- The part holds one rear swivel caster of an indoor delivery robot above its base plate. One is needed on each side, 3,000 a year in all.
- Datum: the caster's swivel axis, with x outward and y forward.
- Caster: bolts up from below with four M5 screws on a 42 mm square. Its wheel trails 20 mm and swings all round.
- Supports: three spacers, 16 mm across, with M6 screws down through them, at (−47, −53), (65, 22) and (−15, 67). Their tops are level with the caster's plate.
- Load: 400 N upward at the wheel, in any swivel position.
- Keep clear of the battery's way out, inward of x = −65, and of a moving rocker beyond y = 84.
- Wet floors and cleaning agents are usual.

A flat plate is enough, because the swivel axis lies inside the triangle of spacers. When the wheel trails outward and back, its load passes about 2 mm outside the line between the rear and the outer spacer. The rear and the outer screw then hold the plate down, and it presses lightly on the third spacer.

The outline is a square patch over the caster with an arm to each spacer, which keeps the battery's way free. The rear arm is the weakest. With the wheel swung toward it, it takes about 235 N. At the nearest caster thread, 41 mm from the spacer, the plate is some 27 mm wide, and 22 mm remain beside the hole. In 5 mm plate that gives 235 × 41/92 = 105 MPa, against 235 for S235.

The 5 mm also hold the M5 threads, so no loose nuts are needed above the caster. The plate is laser cut, tapped in a jig and powder coated against wet floors. It has no bends or countersinks, so the same piece turned over serves the other side.

CAD program (FreeCAD, mm):

```python
"""Rear shelf. The right one; turned over, it is the left.

Its underside lies on z = 0. x and y count from the middle of the robot, so the caster's swivel axis stands at REAR_CASTER.
"""

import FreeCAD as App
import Part
from FreeCAD import Vector

PLATE_T = 5
CASTER_HOLES = 42
REAR_CASTER = (115, -153)
REAR_POSTS = [(68, -206), (180, -131), (100, -86)]
REAR_OUTLINE = [(59, -215), (77, -215), (98, -183), (145, -183), (189, -142), (189, -122), (145, -122), (109, -77), (91, -77), (84, -122), (84, -165), (59, -197)]
CLEAR = {3: 3.4, 4: 4.5, 5: 5.5, 6: 6.6}
SIDES = (-1, 1)


def four(x, y, about=(0, 0)):
    return [(about[0] + sx * x, about[1] + sy * y) for sx in SIDES for sy in SIDES]


def circles(points, d):
    """Cylinders that cut holes through the plate."""
    return [Part.makeCylinder(d / 2, PLATE_T + 2, Vector(x, y, -1)) for x, y in points]


outline = Part.makePolygon([Vector(x, y, 0) for x, y in REAR_OUTLINE + REAR_OUTLINE[:1]])
shelf = Part.Face(outline).extrude(Vector(0, 0, PLATE_T))
shelf = shelf.makeFillet(8, [e for e in shelf.Edges if e.BoundBox.ZLength > PLATE_T / 2])
holes = circles(REAR_POSTS, CLEAR[6])
holes += circles(four(CASTER_HOLES / 2, CASTER_HOLES / 2, REAR_CASTER), 5)
shelf = shelf.cut(Part.makeCompound(holes))

result = shelf
Part.show(result)
```
